When a robot head loses power it leans over sideways, and this part must then meet a rubber bumper on the fixed neck at 26° to either side. It rides on the servo's rear idler, a 28 mm disc with M2.5 threads right through its 2.75 mm at 45° steps on a 22 mm circle, and an 8 mm boss in the middle that stands 1.2 mm proud. A sheet leg already covers the idler down to 3.2 mm below the axis, which leaves the three lowest threads. Two bumpers of 12 mm, with end faces 10 mm across, look outward 7 mm left and right of the middle plane, centred 26.5 mm below the axis and 6.2 mm behind the idler's face. Each sees 17 N from the resting head and 317 N if the servo stalls against it. Ten a year, indoors.

Rubber lasts when it is pressed flat, so the shape starts from the stopped position. Each tine's inner face lies 7 mm from a line turned 26° from straight down. At the end of the fall it stands upright and meets its bumper squarely.

- **Tines:** they reach 31.6 mm from the axis, just past the bumper's end face, and are 12.4 mm deep to cover its width. They taper from about 6 mm at the root to 2.5 mm. At stall the root sees 317 × 6.5 / (12.4 × 6² / 6) = 28 MPa.
- **Print:** solid PETG, lying on the face that meets the idler. The layers then run along the tines, and that stress doesn't pull them apart.
- **Hub:** it ends 0.2 mm below the sheet leg and takes the three free threads. Counterbores leave 7.4 mm under the heads, so M2.5 x 10 screws enter the idler by 2.6 mm.

The part in OpenSCAD (millimetres):

```openscad
// Roll fork. On the roll idler's three lower holes (M2.5 on 22), just below the sheet leg; each tine meets its bumper flat.
// Origin on the roll axis, midway through the servo; z is up, and the idler's face lies at y = 26.4.

$fn = 96;
eps = 0.01;

SLIP = 0.2;  // play a side where a print takes another piece
CLOSE = 2.7;  // M2.5 screw hole
HEAD_D = 4.5;
IDLER_FLOAT = 0.4;  // the idler slides out so far on its bearing to meet the sheet leg
BUMPER_T = 5;
MX106_FACE = 26;
MX106_CIRCLE = 22;
MX106_BOSS = 8;
LEG_PAST = 3.2;  // by which the sheet leg passes the axis
ROLL_STOP = 26;
STOP_CORE = 4;
FORK_HUB = 18;  // hub radius
FORK_T = 12.4;  // thickness
FORK_GRIP = 7.4;  // what is left under the screws
FORK_TINE = [31.6, 2.5];  // a tine's reach and tip
CORNER_R = 2;

function polar(radius, degrees) = radius * [cos(degrees), sin(degrees)];

// The corners of a symmetric outline, from those of its right half.
function both(half) = concat(half, [for (i = [len(half) - 1 : -1 : 0]) [-half[i].x, half[i].y]]);

// An arc that rounds the corner between a side rising from start and a level top.
function top_corner(start, corner, r, steps = 24) =
    let (
        side = atan2(corner.y - start.y, corner.x - start.x) - 90,
        centre = corner - polar(r / cos((90 - side) / 2), (90 + side) / 2)
    )
    [for (i = [0 : steps]) centre + polar(r, side + (90 - side) * i / steps)];

// A hole from its mouth along y.
module bore(d, mouth, depth) {
    translate(mouth) rotate([-90, 0, 0]) cylinder(d = d, h = depth);
}

FORK_SCREWS = [for (angle = [225, 270, 315]) polar(MX106_CIRCLE / 2, angle)];
FORK_Y = MX106_FACE + IDLER_FLOAT;

top = -LEG_PAST - SLIP;
face = STOP_CORE / 2 + BUMPER_T;
reach = FORK_TINE[0];
tip = FORK_TINE[1];
along = polar(1, ROLL_STOP - 90);
across = polar(1, ROLL_STOP);
tine = [
    for (p = [[FORK_HUB - 2, face - 3], [FORK_HUB + 2, face], [reach, face], [reach, face + tip]])
        along * p[0] + across * p[1]
];

module profile() {
    difference() {
        union() {
            intersection() {
                circle(FORK_HUB);
                translate([-FORK_HUB, -FORK_HUB - 1]) square([2 * FORK_HUB, top + FORK_HUB + 1]);
            }
            polygon(both(concat(tine, top_corner(tine[3], [FORK_HUB + 1, top], CORNER_R))));
        }
        circle(MX106_BOSS / 2 + 0.4);
    }
}

difference() {
    translate([0, FORK_Y + FORK_T, 0]) rotate([90, 0, 0]) linear_extrude(FORK_T) profile();
    for (p = FORK_SCREWS) {
        bore(CLOSE, [p.x, FORK_Y - eps, p.y], FORK_GRIP + 2 * eps);
        bore(HEAD_D + 0.5, [p.x, FORK_Y + FORK_GRIP, p.y], FORK_T);
    }
}
```
